A seabed excavator's suction nozzle is carried beside its tool bracket by two collars. Between the collars go two ties, which lead the ripper's force from the pipe to the bracket.

- The collars are 25 thick and 175 apart, face to face, along the pipe.
- The pipe is 270 outside. Its axis is 215 from the bracket's flat outer face.
- The ripper pushes with 50 kN along the pipe, 345 from the pipe's axis, square to the direction of the bracket.
- The bracket's outer face has a 65 hole, centred 100 to the side of the pipe's axis, away from the ripper, and 45 from the nearer collar. Its pin ends flush with the face, goes in from the bracket's other side and must stay changeable.
- Everything is welded; the room that the ties close must flood, at 1,000 m.

Four ties a year.

I stand the ties on edge, parallel to the pipe, so the ripper's force runs in their own plane. Each is a rectangle of 20 mm S355, laser-cut, 175 long to fit between the collars.

Their inner faces are 70 to each side of the pipe's axis. There the pipe's surface is √(135² − 70²) = 115 from its axis, so the height is 215 − 115 = 100. The straight edge touches the round pipe at its inner corner and opens outward, which leaves a ready groove for the weld.

The ripper's moment, 50 × 0.345 = 17 kN·m, becomes a pair of forces 160 apart: 108 kN, plus 25 of direct push. If the ties take it all, the shear is 133,000 / (153 × 20) = 43 MPa beside the 22 hole in the middle, which floods the closed room.

The tie away from the ripper stands across the pin's hole, which takes up to 62 of its foot. Its weld must stop at the hole's edge and is made with the pin out, or the pin is caught. That tie bears only 108 − 25 = 83 kN, and on the 113 left this is 83,000 / (113 × 20) = 37 MPa.

The part in FreeCAD (millimetres):

```python
"""Collar tie. Two close the collars to a box, which leads the ripper's moment into the bracket.

x runs along the pipe, and the collars' facing sides are at 265 and 440.
y runs from the middle of the bracket to the pipe: the bracket's outer face is at 165, the pipe's axis at 380.
"""

import math
import FreeCAD as App
import Part
from FreeCAD import Vector

SUCTION_PIPE = dict(d=270, wall=10)
BUSH_FLANGE = 4
END_PLAY = 1
STICK_HALF = 100
NOSE_HALF = STICK_HALF + 2
ROCKER_T = 30
ROCKER_Y = NOSE_HALF + BUSH_FLANGE + END_PLAY
EAR_Y = ROCKER_Y + ROCKER_T + 3
EAR_T = 25
HEAD_X = 440
NOZZLE_Z = 380
NOZZLE_COLLAR_X = (240, HEAD_X)
TIE_Y, TIE_T = 70, 20

TOOL_HALF = EAR_Y + EAR_T

ends = (NOZZLE_COLLAR_X[0] + EAR_T, NOZZLE_COLLAR_X[1])
heights = (TOOL_HALF, NOZZLE_Z - math.sqrt((SUCTION_PIPE["d"] / 2)**2 - TIE_Y**2))
tie = Part.makeBox(ends[1] - ends[0], heights[1] - heights[0], TIE_T, Vector(ends[0], heights[0], 0))
hole = Part.makeCylinder(22 / 2, TIE_T, Vector(sum(ends) / 2, sum(heights) / 2, 0))
tie = tie.cut(hole)

result = tie
Part.show(result)
```
